This pin ends the turn of a robot's base. It hangs from a lug on the turning part, 256 mm from the axis, and runs against a fixed rib. Heights are from the lug's flat underside, which is 38 mm across. The lug has a 26 mm H7 bore right through, 24 mm long, and an M12 screw with a washer comes in from above, where a housing hangs 27 mm over the screw's head. The rib's upright side begins 24 mm below the underside, and the box that carries it lies 59 mm below. A fixed ring comes within 22 mm of the pin's axis. A polyurethane cap, 32 mm across, goes over the pin's end to soften the blow. The drive can push with 2,450 N m. In a worse crash the pin must give before the lug does, and be easy to replace. 300 a year.

The push is 2,450/0.256 = 9.6 kN. Through the cap it acts at worst halfway down the neck's overlap with the rib, 26.5 mm below the neck's root, which makes 254 N m. The skin of a 19 mm neck in C45 yields from about 205 N m, but the neck folds only above 19³/6 × 305 = 349 N m.

The pin fits the lug with a 26 mm spigot, 23 mm long. Even with the M12 thread in it, the spigot has 2.4 times the neck's bending section for a moment only a fifth larger, so the neck bends first. The spigot stops 1 mm short of the lug's top, which lets the screw pull the 32 mm collar hard against the underside.

The neck reaches 39 mm down, which puts 15 mm of it beside the rib. A short cone eases its root into the collar. All of it is round, so it is turned from bar, tapped from the spigot end and painted. The spigot, its thread and the collar's upper face are masked, as paint would use up the spigot's 0.04 mm of play.

The part in OpenSCAD (millimetres):

```openscad
// Stop pin.

$fn = 96;

LEAD = 0.6;  // lead-in chamfer of seats and spigots
PLAY = 0.04;  // off the diameter of the spigot: the mean clearance of H7/f7 at 26 mm
POINT = tan(20);  // 140 degree drill point
PITCH = 1.75;  // M12
TAP_DRILL = 10.2;

LUG_Z = 283;  // top of the lug
PIN_SEAT_Z = 259;
PIN_SPIGOT = [26, 23];  // diameter, length
PIN_D = 19;
PIN_COLLAR = [32, 3];  // diameter, thickness
PIN_L = 39;

// it draws the collar up to its seat; under the housing it takes a stub bit in a ring spanner
BOLT_D = 12;
BOLT_L = 20;
BOLT_GRIP = LUG_Z + 3 - PIN_SEAT_Z - PIN_SPIGOT[1];

eps = 0.01;

// A turned blank, with the collar's seat at z = 0.
module blank() {
    rotate_extrude()
        polygon([
            [0, -PIN_L],
            [PIN_D / 2 - 1, -PIN_L],
            [PIN_D / 2, 1 - PIN_L],
            [PIN_D / 2, -PIN_COLLAR[1] - 2],
            [PIN_D / 2 + 2, -PIN_COLLAR[1]],
            [PIN_COLLAR[0] / 2, -PIN_COLLAR[1]],
            [PIN_COLLAR[0] / 2, 0],
            [(PIN_SPIGOT[0] - PLAY) / 2, 0],
            [(PIN_SPIGOT[0] - PLAY) / 2, PIN_SPIGOT[1] - LEAD],
            [PIN_SPIGOT[0] / 2 - LEAD, PIN_SPIGOT[1]],
            [0, PIN_SPIGOT[1]]
        ]);
}

// A blind tapped hole, down from z = 0: thread, tap drill and drill point.
module tapped_hole(d, core, depth, pitch) {
    deep = depth + 3 * pitch;
    rotate_extrude()
        polygon([
            [0, eps],
            [d / 2, eps],
            [d / 2, -depth],
            [core / 2, -depth],
            [core / 2, -deep],
            [0, -deep - POINT * core / 2]
        ]);
}

difference() {
    blank();
    translate([0, 0, PIN_SPIGOT[1]])
        tapped_hole(BOLT_D, TAP_DRILL, ceil(BOLT_L - BOLT_GRIP + 1.5 * PITCH), PITCH);
}
```
